To change a fire nozzle from jet to fog, a small linear actuator slides a sleeve along the barrel. This part links the two.

- Sleeve: a sunk flat panel, 55 mm from the nozzle's axis, 36 wide and 82 long. Two M5 threads in it, 20 apart across the axis, 13 from the panel's front end; the wall there is 8 thick.
- Actuator rod: parallel to the nozzle's axis, 88 from it, 12 across, with an M6 thread in its end. With the sleeve forward, the rod ends 7 mm behind the line of the M5 threads.
- Force: 600 N either way, 900 at the stops.
- Stroke 30 mm, wet, with grit.
- Both joints can be undone from outside.

120 are needed a year.

The simplest link is a plain block, milled square from 6061 and drilled: 32 × 43 × 14 mm. At 32 mm wide it drops into the 36 mm panel with 2 mm to spare each side.

The rod pulls 33 mm above the panel. At 900 N that is 29.7 N m, which tips the block over its edge, 7 mm from the screws' line: 4.2 kN, or 2.1 on each M5 screw. A stainless one bears about 6.

Those two screws run the block's full height from the top, so a key reaches them past the actuator. The rod's M6 screw goes through the 14 mm thickness from the front. Its 6.6 mm hole passes between the two long holes with 3.9 mm of metal on either side, and 6.7 mm remain above it.

The model, in build123d:

```python
"""Sleeve lug. z (UP) runs forward along the nozzle's axis, y (REAR) outward from it to the actuator's rod.
The line of the M5 threads is at z = 411, the panel's front end at z = 424."""

from build123d import *

UP = (0, 0, 1)
REAR = (0, 1, 0)
BOTH = (1, -1)
CLEAR = {3: 3.4, 4: 4.5, 5: 5.5, 6: 6.6, 8: 9, 10: 11, 12: 13.5}
SLEEVE_FLAT = 55
ACTUATOR_Y = 88
LUG_Z = (404, 418)
LUG_BOLT = 10
LUG_TOP = 98
UNDER_TOP = (Align.CENTER, Align.CENTER, Align.MAX)
CUT = Mode.SUBTRACT


def mouths(points, out):
    return Locations(*[Plane(origin=p, z_dir=out).location for p in points])


def block(x0, x1, y0, y1, z0, z1, mode=Mode.ADD):
    with Locations(((x0 + x1) / 2, (y0 + y1) / 2, (z0 + z1) / 2)):
        Box(abs(x1 - x0), abs(y1 - y0), abs(z1 - z0), mode=mode)


def drill(points, out, d, depth, sink=0):
    """Holes from faces that look along out; sink is the diameter of a 90 degree countersink or lead-in."""
    with mouths(points, out):
        Cylinder(d / 2, depth, align=UNDER_TOP, mode=CUT)
        if sink:
            Cone(d / 2, sink / 2, (sink - d) / 2, align=UNDER_TOP, mode=CUT)


with BuildPart() as part:
    block(-16, 16, SLEEVE_FLAT, LUG_TOP, *LUG_Z)
    drill([(s * LUG_BOLT, LUG_TOP, sum(LUG_Z) / 2) for s in BOTH], REAR, CLEAR[5], LUG_TOP - SLEEVE_FLAT)
    drill([(0, ACTUATOR_Y, LUG_Z[1])], UP, CLEAR[6], LUG_Z[1] - LUG_Z[0])

result = part.part
```
